Inside each tilting rotor duct, a fixed panel fairs the support tube and carries a flap in the rotor's wash. Measure outward from the rotor axis, along the tube's axis. A housing of 38 mm diameter reaches 47 mm and one of 34 mm reaches 82 mm; the 32 mm tube follows, with M4 screw heads fore and aft at 108 and 294 mm. A pod of 41 mm radius bounds the inner end. At 320 mm the duct's mounting ear begins, reaching 20 mm below the axis. The flap hinges on 4 mm pins 98 mm downstream, between 43 and 328 mm, has an 11.5 mm nose radius and turns 25 degrees each way. Its 35 x 30 x 10 mm servo drives a 40 mm link at 182 mm. A separate cover, 53.2 x 50.2 mm, closes the servo's bay on the aft side, held by two 2.2 mm tapping screws through the servo's lugs. A 5 mm cable with its flat servo plug, passing a 12 mm hole, runs the whole length. Ten panels a year.

Cable way, servo bay, hinge lugs and streamlined skin all belong in one panel, which printing in PA12 gives without tools.

The section is 38 mm thick where it wraps the tube. That leaves over 2 mm of skin outside the 32.2 mm bore, thinning to about 1.3 mm over the 34 mm housing. The 0.1 mm gap round the tube takes glue, so the panel needs no screws of its own; 8 mm cross holes clear the tube's screw heads.

Downstream of the tube the panel is hollow, with solid material left round the servo. Over the servo the cable's way is 8 mm high, which the flat plug passes. A 12 mm hole at each end passes the cable's plug and also lets the powder out. The cove has a 12.2 mm radius, 0.7 mm clear of the flap's nose, and the end lugs have 4.3 mm holes in which the pins turn. The outer end is cut back to a radius of 318.5 mm from the rotor axis, to let the duct be lifted off past it. A printed panel this long can come out 0.8 mm too long, and with a gap of only 0.05 mm to the duct at 320 mm it would jam the duct by 0.75 mm; the gap of 1.5 mm leaves 0.7 mm even then. The cut is made only above the ear's lower edge: the hinge lug below still reaches 328 mm.

The model, in CadQuery:

```python
"""Left wing. The origin is where the tube's axis meets the rotor axis; the panel runs outward toward -X, and -Z is downstream."""

import cadquery as cq

BOND = 0.1  # glue line
SEAM = 0.4  # gap to the pod and under the duct's ear


def block(x0, x1, y0, y1, z0, z1):
    return cq.Workplane("XY").box(x1 - x0, y1 - y0, z1 - z0, centered=False).translate((x0, y0, z0))


SPAR_D, SPAR_FROM, SPAR_TO = 32, 82, 320  # the tube; its ends from the rotor axis
SPAR_PIN = 26
EAR_HEAD = 8
CASE_D = 80
CASE_Z = (-31, 31)
HOUSING_NECK = 47
HOUSING_OUT = [(38, HOUSING_NECK), (34, SPAR_FROM)]  # diameter, outer end
BALL_W = 7
LOOM_D = 12
SURFACE_LINK = 40
HORN_X = (BALL_W / 2, BALL_W / 2 + 4)
SERVO_X, SERVO_Z, SERVO_T, SERVO_LUGS = (9, 44), (32, 62), 10, [(26.5, 28.5), (26.5, 65.5)]  # thin wing servo 35 x 30 x 10
LUG_T = 2
BAY = (-4, 50, 21, 72)
SERVO_LEAD_X = 38
PIN_D = 4
LUG_W = 8
END_GAP = 0.5


def servo_bay():
    """What is cut from a wing for its servo, the horn and the cover."""
    pocket = block(HORN_X[0] - 1, SERVO_X[1] + 0.5, -SERVO_T / 2 - 0.3, 30, SERVO_Z[0] - 0.3, SERVO_Z[1] + 0.3)
    ears = cq.Workplane("XZ", origin=(0, 30, 0)).pushPoints(SERVO_LUGS).rect(10, 9).extrude(30 + LUG_T / 2)
    screws = cq.Workplane("XZ").pushPoints(SERVO_LUGS).circle(1.7 / 2).extrude(7)
    slot = block(HORN_X[0] - 1, HORN_X[1] + 1, -30, 30, SURFACE_LINK - 14, SURFACE_LINK + 14)
    cover = block(BAY[0], BAY[1], SERVO_T / 2 + 0.5, 30, BAY[2], BAY[3])
    lead = cq.Workplane("XY", origin=(SERVO_LEAD_X, 0, SERVO_Z[1])).circle(SERVO_T / 2).extrude(15)
    return pocket.union(ears).union(screws).union(slot).union(cover).union(lead)


def hinge_cove(x0, x1, nose):
    """What is cut from a wing for the surface that turns between x0 and x1."""
    room = block(x0, x1, -40, 40, -200, 0.45 * nose)
    barrel = cq.Workplane("YZ", origin=(x0, 0, 0)).circle(nose + 0.7).extrude(x1 - x0)
    return room.union(barrel).union(block(HORN_X[0] - 1, HORN_X[1] + 1, -40, -nose / 3, 0, 13))


DUCT_R = 320
DUCT_GAP = 1.5  # from the outer end to the duct, which lifts off past it; the print can come out 0.8 too long
POD = [(CASE_D / 2, CASE_Z[0]), (40.6, -60), (41, -110), (41, -172)]
WING = [(0, 22), (11, 17.5), (17.5, 6), (19, -10), (18, -45), (12.8, -98)]  # half thickness, z
HINGE_Z = -98
FLAP_NOSE = 11.5
FLAP_SPAN = (43, 328)
LINK_X = 182
WING_LOOM_Z = -52
EAR_FOOT = -20


def pod_room(gap):
    """What is cut from the panel's root for the pod."""
    side = [(r + gap, z) for r, z in POD]
    body = (
        cq.Workplane("XZ")
        .moveTo(*side[0])
        .threePointArc(side[1], side[2])
        .lineTo(*side[3])
        .lineTo(0, POD[-1][1])
        .lineTo(0, POD[0][1])
        .close()
        .revolve(360, (0, 0, 0), (0, 1, 0))
    )
    case = cq.Workplane("XY", origin=(0, 0, CASE_Z[0])).circle(CASE_D / 2 + SEAM).extrude(70)
    return body.union(case)


link = (-LINK_X, 0, HINGE_Z)

# Where the flap's nose begins and ends, from its link
a, b = LINK_X - (FLAP_SPAN[0] + LUG_W), LINK_X - (FLAP_SPAN[1] - LUG_W)

skin = [(-t, z) for t, z in WING[:0:-1]] + WING
panel = (
    cq.Workplane("YZ", origin=(-FLAP_SPAN[1], 0, 0))
    .spline(skin)
    .threePointArc((0, HINGE_Z - FLAP_NOSE), skin[0])
    .close()
    .extrude(FLAP_SPAN[1] - 30)
)

# the pod at the root, the duct at the outer end
duct = cq.Workplane("XY", origin=(0, 0, -50)).circle(DUCT_R - DUCT_GAP).extrude(100)
panel = panel.cut(pod_room(SEAM)).cut(block(-400, 400, -30, 30, EAR_FOOT - SEAM, 30).cut(duct))

# the hollow inside, with a solid part left around the servo
room = (
    cq.Workplane("YZ", origin=(-(DUCT_R - 4), 0, 0))
    .polyline([(-16.5, -19), (-15.6, -45), (-12.6, -80), (12.6, -80), (15.6, -45), (16.5, -19)])
    .close()
    .extrude(DUCT_R - 4 - (HOUSING_NECK + 3))
)
panel = panel.cut(room.cut(block(BAY[0] - 3, BAY[1] + 3, -30, 30, 0, BAY[3] - 1).translate(link)))

# the tube and its housing
for d, end in [(SPAR_D, 400 - 2 * BOND), *HOUSING_OUT]:
    panel = panel.cut(cq.Workplane("YZ").circle(d / 2 + BOND).extrude(-(end + 2 * BOND)))
panel = panel.cut(block(-(HOUSING_NECK + 2 * BOND), 0, -30, 30, -12, 30))
panel = panel.cut(
    cq.Workplane("XZ")
    .pushPoints([(-(SPAR_FROM + SPAR_PIN), 0), (-(SPAR_TO - SPAR_PIN), 0)])
    .circle(EAR_HEAD / 2)
    .extrude(30, both=True)
)

# the loom's way through both end walls
for x in (30, 310):
    panel = panel.cut(cq.Workplane("YZ", origin=(-x, 0, WING_LOOM_Z)).circle(LOOM_D / 2).extrude(-24))

# the servo, the flap and its hinge pin
pin = cq.Workplane("YZ", origin=(-400, 0, 0)).circle((PIN_D + 0.3) / 2).extrude(800)
panel = (
    panel.cut(servo_bay().translate(link))
    .cut(hinge_cove(b - END_GAP, a + END_GAP, FLAP_NOSE).translate(link))
    .cut(pin.translate(link))
)

result = panel
```
